- Root rib of a removable UAV wing, 150 mm off the centre line. It closes the panel's end and stops it from pitching.
- Datum: the flap's hinge line (x negative forward) and the joint of the two wing skins (z).
- Section outside: nose at x = -255 mm, about 30 above the joint and 22 below. Skins are 1.1 mm thick.
- A 32 mm sleeve for the wing's joiner passes at x = -154, z = 9.7.
- An 8 mm steel pin at x = -42, z = 2 sits in the body's side. This rib alone holds it in the wing.
- A cable plug, 22 x 10 mm, passes at x = -85, z = 2.
- The wing rises outboard at 2°. Sleeve, pin and plug lie level, so they cross the rib 2° off square.
- The rear spar's front face is at x = -21.
- The tail boom's load twists the panel about the joiner with 67 N·m.
- 120 a year, one for each wing.

Joiner and pin are 112 mm apart, so 67 N·m puts 67,000 / 112 = 600 N on the pin. In 6 mm of plywood that is 600 / (8 x 6) = 12.5 MPa of bearing pressure. At 3 mm it would be 25, too much for a joint that is shaken on every flight. I therefore use 6 mm birch plywood, laser-cut and sealed.

The outline stands 1.2 mm inside the section, for the skin and a bond line, and ends against the rear spar. The sleeve's hole is 32.4 mm, which leaves room for epoxy. It also leaves under 3 mm of wood above it, so the skin must be well bonded there.

The pin's hole is 8.3 mm. The plug's opening is 26 x 14 mm, 2 mm clear all round. The rib is lightened only near the nose, where it carries little.

The part in build123d (millimetres):

```python
"""Wing rib A, lying flat: x is as in the brief, y is the brief's z, and z runs through the thickness from its middle."""

import math
from build123d import *

GLUE = 0.15
SIDES = (-1, 1)
SUB = Mode.SUBTRACT
THIN_PLY = 1.5
THICK_PLY = 6
SLOT_PLAY = 0.2
HINGE_X, WING_Z, DIHEDRAL = 1190, 404, 2
ROOT_Y, TIP_Y, WING_SKIN = 150, 1850, 1.1
WING_NOSE, WING_THICK, WING_EDGE = (255, 178), (54, 28), (16, 7.8)  # root and tip: chord ahead of the hinge, depth, half depth at the shroud
SHROUD_X = -5
WING_FOIL = {1: [(0, 0.22), (0.1, 0.5), (0.45, 0.78), (0.75, 0.52)], -1: [(0, 0.17), (0.1, 0.33), (0.45, 0.55), (0.75, 0.39)]}  # after NACA 63-412
EVEN_WALL = (1.4, 0.5, 1.25, 1)  # how far each of those poles moves in for a wall of 1
RIB, RIB_RIM, THICK_RIBS = 3, 5, 3  # the root rib and the two under the boom are of the thick plywood
RIB_Y = (153, 401.5, 450.5, 640, 830, 1080, 1335, 1580, 1828)
SPAR_X, REAR_SPAR_X, CAP_THICK, CAP_WIDE = -128, -19.5, 2, (24, 8)
FRONT_WEB_SHARE = 0.47
MID_WEB_X = -68
NOSE_LAP, NOSE_STRIP = 8, 0.8  # the strip behind the seam of the leading edge
TORQUE_TUBE = (80, 25, 1)
TORQUE_TUBE_AT = (-73, 2.7)
JOINER_X = 1036
JOINER_Z = 419
SLEEVE_D = 32
SLEEVE_END = 405
ROOT_PIN_X = -42
ROOT_PIN_D = 8
ROOT_PLUG_X = -85
PLUG_SECTION = (22, 10)
PLUG_ROOM = 2


def sin(degrees):
    return math.sin(math.radians(degrees))


def cos(degrees):
    return math.cos(math.radians(degrees))


def tan(degrees):
    return math.tan(math.radians(degrees))


def between(pair, ends, value):
    return pair[0] + (pair[1] - pair[0]) * (value - ends[0]) / (ends[1] - ends[0])


def on_curve(poles, t):
    n = len(poles) - 1
    return [sum(math.comb(n, k) * t**k * (1 - t) ** (n - k) * p[i] for k, p in enumerate(poles)) for i in range(len(poles[0]))]


def crossing(poles, axis, value, first=0.0, last=1.0):
    """The point of a Bezier curve at which one coordinate has that value."""
    rising = on_curve(poles, last)[axis] > on_curve(poles, first)[axis]
    for _ in range(36):
        t = (first + last) / 2
        first, last = (t, last) if (on_curve(poles, t)[axis] < value) == rising else (first, t)
    return on_curve(poles, t)


def closed(first, second=None, through=()):
    """One curve closed by straight lines, or two that run side by side joined at their ends."""
    if second is None:
        return Wire([first, *Wire.make_polygon([first @ 1, *through, first @ 0], close=False).edges()])
    links = [[Edge.make_line(a, b)] if (a - b).length > 1e-6 else [] for a, b in ((first @ 1, second @ 1), (second @ 0, first @ 0))]
    return Wire([first, *links[0], second, *links[1]])


def foil(shape, up, nose, thick, edge, inset=0):
    """Poles (x, z) of a section's upper or lower side, from the leading edge to the shroud."""
    first = inset - nose
    return [(first, 0), *((first + u * (SHROUD_X - first), up * (v * thick - share * inset)) for (u, v), share in zip(shape, EVEN_WALL)), (SHROUD_X, up * (edge - inset))]


def wing_foil(y, up, inset=0):
    return foil(WING_FOIL[up], up, *(between(pair, (ROOT_Y, TIP_Y), y) for pair in (WING_NOSE, WING_THICK, WING_EDGE)), inset)


def skin_z(section, x, y, up, inset=0):
    return crossing(section(y, up, inset), 0, x)[1]


def rib_outline(section, y, inset, first=-400, last=0):
    with BuildSketch() as sketch:
        add(Face(closed(*(Edge.make_bezier(*section(y, up, inset)) for up in SIDES))))
        with Locations(((first + last) / 2, 0)):
            Rectangle(last - first, 100, mode=Mode.INTERSECT)
    return sketch.sketch


SPAR_ENDS = (ROOT_Y + THICK_PLY, RIB_Y[-1] + 6)


def cap_face(y, up):
    """Height of a spar cap's outer face."""
    ends = [min(abs(skin_z(wing_foil, SPAR_X + edge * wide / 2, end, up, WING_SKIN + 0.1)) for edge in SIDES) for end, wide in zip(SPAR_ENDS, CAP_WIDE)]
    return up * between(ends, SPAR_ENDS, y)


def joiner_level(y):
    return (JOINER_Z - WING_Z - y * sin(DIHEDRAL)) / cos(DIHEDRAL)


def rib_thick(number):
    return THICK_PLY if number <= THICK_RIBS else RIB


def front_web_x(y):
    return SPAR_X + FRONT_WEB_SHARE * (wing_foil(y, 1)[0][0] - SPAR_X)


def sweep_of(x_at):
    return math.degrees(math.atan((x_at(TIP_Y) - x_at(0)) / TIP_Y))


def lapped_outline(section, y, wall):
    """A rib's outline, with its nose stepped back for the nose strip."""
    lap = section(y, 1)[0][0] + NOSE_LAP + 2 * GLUE
    with BuildSketch() as sketch:
        add(rib_outline(section, y, wall + 0.1, lap, REAR_SPAR_X - RIB / 2))
        add(rib_outline(section, y, wall + NOSE_STRIP + 2 * GLUE, last=lap + 1))
    return sketch.sketch


def tube_and_caps(y, tube):
    """What the spar caps and the torque tube take out of a rib."""
    with BuildSketch() as sketch:
        with Locations([(SPAR_X, cap_face(y, up) + up * (10 - CAP_THICK - 0.1)) for up in SIDES]):
            Rectangle(between(CAP_WIDE, SPAR_ENDS, y) + 2 * GLUE, 20)
        if tube:
            with Locations(TORQUE_TUBE_AT):
                Rectangle(TORQUE_TUBE[0] + 2 * GLUE, TORQUE_TUBE[1] + 2 * GLUE)
    return sketch.sketch


number = 1

y, thick = RIB_Y[number - 1], rib_thick(number)
inset, outer, front = WING_SKIN + 0.1, y + thick / 2, front_web_x(y)
lightening = [(wing_foil(y, 1)[0][0] + 22, front - 6)] + [(front + 6, SPAR_X - 14)] * (y > SLEEVE_END)
lightening += [(SPAR_X + 15, MID_WEB_X - 6), (MID_WEB_X + 6, -34)] * (number > THICK_RIBS)
with BuildPart() as part:
    with BuildSketch():
        add(lapped_outline(wing_foil, outer, WING_SKIN) if number > 1 else rib_outline(wing_foil, outer, inset, last=REAR_SPAR_X - RIB / 2))
        if y < SLEEVE_END:
            with Locations((JOINER_X - HINGE_X, joiner_level(y))):
                Circle(SLEEVE_D / 2 + 0.2, mode=SUB)
        for first, last in lightening:
            if last - first > 12:
                with BuildSketch(mode=SUB) as hole:
                    add(rib_outline(wing_foil, outer, inset + RIB_RIM, first, last))
                    fillet(hole.vertices(), 2)
        if number == 1:
            with Locations((ROOT_PIN_X, 2 - thick / 2 * sin(DIHEDRAL))):
                Circle(ROOT_PIN_D / 2 + GLUE, mode=SUB)
            with Locations((ROOT_PLUG_X, 2 - thick / 2 * sin(DIHEDRAL))):
                RectangleRounded(*(size + 2 * PLUG_ROOM for size in PLUG_SECTION), PLUG_ROOM, mode=SUB)
        else:
            add(tube_and_caps(y, number <= THICK_RIBS), mode=SUB)
            webs = [(SPAR_X, RIB), (front, THIN_PLY + thick * tan(sweep_of(front_web_x)))] + [(MID_WEB_X, THIN_PLY)] * (number > THICK_RIBS)
            for x, wide in webs:
                with Locations((x, 0)):
                    Rectangle(wide + SLOT_PLAY, 40, align=(Align.CENTER, Align.MAX), mode=SUB)
    extrude(amount=thick / 2, both=True)

result = part.part
```
